- Seats a guide block that keeps a robot's lifting frame on its vertical path. Two face each other across the robot.
- Datum: the inner face of a 6 mm frame rail, at the height of the block's underside.
- The block's back is 58 mm wide and 40 mm high, and must stand 6 mm off the rail.
- Four M8 screws pass through the rail into the block, 20 mm to each side of its middle, 10 and 30 mm above the datum.
- The two seats must be plumb and at a set distance, although the rails are welded.
- On the left rail a limit switch is screwed on below the seat. Its upper edge lies 7 mm below the datum.
- Load: 2.1 kN sideways along the face, when the robot turns a rack and brakes.
- 2,000 a year.

The rails move when they are welded, so the seat has to be cut afterwards. I laser-cut the pad from 8 mm S355, weld it to the rail and mill it from above in the welded frame. Both pads are cut in that one set-up, which makes them plumb and sets their distance. The weld runs up both sides, from 5 mm above the lower corners, and along the top only. The lower edge stays bare, because the limit switch on the left rail lies 1 mm below it and reaches 9 mm past one side.

The cutter takes the main face down to 6 mm and leaves the lowest 6 mm of the pad at full thickness. That makes a ledge 2 mm proud. The block stands on it, so its height and level do not depend on the screws.

The pad is as wide as the block, 58 mm, and supports its whole back. Its four holes are 9 mm, so the screws only clamp. At 15 kN each and a friction of 0.15, they hold 9 kN against the 2.1 kN of side load. The upper edge has a small chamfer.

CAD program (CadQuery, mm):

```python
"""Guide pad. z = 0 lies on the rail; the guide block stands on the ledge at y = 0."""

import cadquery as cq

PAD_STOCK = 8
GUIDE_PAD_T = 6
GUIDE_LEDGE = 6
GUIDE_H = 40
GUIDE_BOLTS = (40, 20)
LEAD_IN = 0.8
CLEAR_HOLE = {3: 3.4, 4: 4.5, 5: 5.5, 6: 6.6, 8: 9, 10: 11}

GUIDE_W = 58

ledge = cq.Workplane("XY", origin=(0, -GUIDE_LEDGE, 0)).box(
    GUIDE_W, GUIDE_LEDGE, PAD_STOCK, centered=(True, False, False)
)

pad = (
    cq.Workplane("XY")
    .box(GUIDE_W, GUIDE_H, GUIDE_PAD_T, centered=(True, False, False))
    .edges(">Y and >Z")
    .chamfer(LEAD_IN)
    .union(ledge)
    .copyWorkplane(cq.Workplane("XY", origin=(0, GUIDE_H / 2, GUIDE_PAD_T)))
    .rarray(*GUIDE_BOLTS, 2, 2)
    .hole(CLEAR_HOLE[8])
)

result = pad
```
